Please design the short link between an upright and the finger arm beside it. The upright is a 60 x 30 x 3 mm steel tube, and its 60 mm face looks toward the arm. The arm is a horizontal steel channel, 50 mm high, open toward the upright; its edges end 34 mm from the upright's face. Both joints are permanent.

A 4 mm motor lead runs out of the channel, through this link and into a 22 mm hole in the middle of the upright's face.

A jammed tote pulls along the arm with 910 N, up to 182 mm from the upright's face. The longest arm, with its motor, also hangs forward and twists the link with about 15 N m. 2,400 a year.

A lead through the middle and a twisting load both call for a closed tube. I use 60 x 50 x 3 mm S235, sawn square to 34 mm and welded at both ends.

The sizes come from the neighbours' walls. At 60 mm wide, its side walls stand over the side walls of the upright, so the pull goes straight into them and does not bend the face. At 50 mm high, its top and bottom meet the edges of the channel.

The jam gives 910 N x 182 mm = 166 N m at the upright. The tube bends over its 60 mm depth, with 10,090 mm³ after its rounded corners, so it sees 16 MPa. The twist adds about 1 MPa. The wall could be thinner for strength; 3 mm equals the upright's wall, which suits the weld. The bore of 54 x 44 mm leaves the lead ample room.

CAD program (build123d, mm):

```python
"""Arm root, drawn on end: z runs from the upright's face to the channel, x along the arm, and y is the height."""

from build123d import *

RACK_Y = 311
UPRIGHT = (60, 30, 3)
RACK_IN = RACK_Y - UPRIGHT[1] / 2
NOSE = (45, 30, 60)
NOSE_SHIM = 1
ARM_Y = 224
ARM = (38, NOSE[0] + NOSE_SHIM + 4, 2)
ARM_ROOT = (60, 50, 3)


def tube(plane, size, length):
    w, h, wall = size
    with BuildSketch(plane) as shape:
        RectangleRounded(w, h, 2 * wall)
        RectangleRounded(w - 2 * wall, h - 2 * wall, wall, mode=Mode.SUBTRACT)
    extrude(shape.sketch, amount=length)


with BuildPart() as part:
    tube(Plane.XY, ARM_ROOT, RACK_IN - ARM_Y - ARM[0])

result = part.part
```
